- Holds a transformer and an upright circuit board in line inside a tubular housing while epoxy is poured round them. It stays in for good.
- Datum: a ledge where the housing's bore narrows from 39 to 33 mm; heights run toward the narrow end.
- Transformer: 36 mm across, 22 high, 80 g, with a 5.5 mm centre hole. Its near face lies at -4 mm.
- Board: 28 mm wide, 1.6 thick, middle plane 2.8 mm off the axis. A bare foot reaches down to -3 mm.
- Three 1 mm leads run past on the side away from the board, their centres 7.2 mm from the axis, measured square to the board.
- Resin must pass freely, trap no air and bond to the piece. The housing is poured with its narrow end down.
- Up to 10 kV between leads; 120 a year.

Epoxy must grip this piece, so it is glass-filled PBT and not acetal, which epoxy does not hold.

A bar 4 mm thick spans the bore. Its ends are turned to 38.8 mm, so it centres itself with 0.1 mm at each end and rests on the ledge with the transformer's weight on it during the pour. Flats bring it down to 12 mm wide. That leaves about 60 % of the 39 mm bore open to resin, and clears the leads by 0.7 mm. Across the flats the short round ends let it shift 0.3 mm each way, little beside the 1.5 mm of room round the transformer.

A 5.4 mm peg, 16 mm long, enters the transformer's hole and centres it. On the other face a slot 2 mm wide and 3 deep takes the board's foot with 0.2 mm a side for glue. The slot is 30 mm long over its round ends, and 1 mm of floor remains. During the pour the slot's mouth faces down and resin would shut air in it, so glue must fill it to the brim, round ends too, before the piece goes into the housing. The gap round the peg is shut at its lower end as well, so the peg and the face round it are coated with glue before the transformer goes on.

Peg and rim are turned on the end of a bar, the flats are milled while the bar still holds it, and it is then parted off and the slot milled in its other face.

The part in CadQuery (millimetres):

```python
"""Board carrier. The housing's ledge is at z = 76, and z rises toward the narrow end."""

import cadquery as cq

WELL_D = 39
WELL_END = 76
BOARD_W = 28
BOARD_T = 1.6
BOARD_X = -3.6
BOARD_FOOT = 3
TRANSFORMER_H = 22
TRANSFORMER_Z = 50
TRANSFORMER_BORE = 5.5
BOARD_CARRIER_W = 12
BOARD_SLOT = 2
PLAY = 0.1

TRANSFORMER_TOP, BOARD_MIDDLE = TRANSFORMER_Z + TRANSFORMER_H, BOARD_X + BOARD_T / 2

bar = (
    cq.Workplane("XY", origin=(0, 0, TRANSFORMER_TOP))
    .rect(BOARD_CARRIER_W, WELL_D)
    .extrude(WELL_END - TRANSFORMER_TOP)
)
stem = (
    cq.Workplane("XY", origin=(0, 0, TRANSFORMER_TOP))
    .circle((TRANSFORMER_BORE - PLAY) / 2)
    .extrude(-16)
)
slot = (
    cq.Workplane("XY", origin=(BOARD_MIDDLE, 0, WELL_END))
    .slot2D(BOARD_W + BOARD_SLOT, BOARD_SLOT, 90)
    .extrude(-BOARD_FOOT)
)

carrier = (
    cq.Workplane("XY", origin=(0, 0, TRANSFORMER_TOP))
    .circle(WELL_D / 2 - PLAY)
    .extrude(WELL_END - TRANSFORMER_TOP)
    .faces(">Z")
    .edges()
    .chamfer(0.5)
    .intersect(bar)
    .union(stem)
    .cut(slot)
)

result = carrier
```
